- Two of these stand side by side near each end of a rigid rear axle and hold its links and damper between them.
- Datum: the axle's centre; x to the rear, z up.
- Axle tube: 50 across, with a larger collar at both ends, and bare steel when this part is fitted.
- M10 bolts: links at (0, 80) and (0, -80), damper at (90, -55).
- Each pair of plates takes up to 4 kN along either link, fore and aft, and 4.5 kN downward from the damper.
- Wet, salted roads.
- 200 a year.

The collars rule out a closed ring, because it could never reach its place. So the plate has a slot 50.2 wide, open to the front, and slides onto the tube from behind. It is then welded there.

It is flat 5 mm S235, laser cut with all three 10.5 holes in one go, so the links' spacing needs no jig drilling. The outline runs to 20 above the upper link bolt and 17 below the lower one, and reaches back in a nose to the damper.

Each plate takes half the damper's 4.5 kN. At the root of the nose, 42 in front of the bolt, the plate is about 62 deep: 2.25 kN x 42 / 3,200 mm³ = 30 MPa. The bolt presses on its hole with 2.25 kN / 50 mm² = 45 MPa. The wide corner radii keep the steps in the outline from starting cracks.

CAD program (CadQuery, mm):

```python
"""Axle plate, drawn flat about the axle's centre: x to the rear, y up (the brief's z), z through the thickness."""

import math
import cadquery as cq

WHEELBASE = 1400
TYRE_D = 460
AXLE_Z = TYRE_D / 2
HIGH_H = 80
LOW_Z = 150
HIGH_Z = 470
DAMPER_CROSS = ((0, 1490), 680)
ARM_FACE = 4
EYE_OUT = 30
DAMPER_Y = (280, 208)
REAR_DAMPER_X = DAMPER_CROSS[0][1]
LINK_RISE = 80
AXLE_TUBE_D = 50
AXLE_PLATE_T = 5

HIGH_TOP = HIGH_Z + HIGH_H / 2
DAMPER_FOOT_Z, DAMPER_TOP_Z = LOW_Z + ARM_FACE + EYE_OUT, HIGH_TOP - EYE_OUT
DAMPER_L = math.hypot(DAMPER_Y[0] - DAMPER_Y[1], DAMPER_TOP_Z - DAMPER_FOOT_Z)
REAR_FOOT = (REAR_DAMPER_X - WHEELBASE, DAMPER_TOP_Z - DAMPER_L - AXLE_Z)  # the rear damper's lower eye, from the axle

tip, (u, v), seat = LINK_RISE + 20, REAR_FOOT, AXLE_TUBE_D / 2 + 0.1
corners = [(-20, -tip, 16), (u + 22, v - 24, 16), (u + 22, v + 18, 16), (48, v + 28, 16), (48, 20, 20), (20, tip, 16), (-20, tip, 16)]

plate = cq.Workplane("XY").polyline([c[:2] for c in corners]).close().extrude(AXLE_PLATE_T)
for x, y, radius in corners:
    corner = cq.selectors.NearestToPointSelector((x, y, AXLE_PLATE_T / 2))
    plate = plate.edges("|Z").edges(corner).fillet(radius)

# the axle's seat, open to the front
plate = plate.cut(cq.Workplane("XY").center(-30, 0).slot2D(60 + 2 * seat, 2 * seat).extrude(AXLE_PLATE_T))

plate = plate.cut(
    cq.Workplane("XY")
    .pushPoints([(0, -LINK_RISE), (0, LINK_RISE), REAR_FOOT])
    .circle(10.5 / 2)
    .extrude(AXLE_PLATE_T)
)

result = plate
```
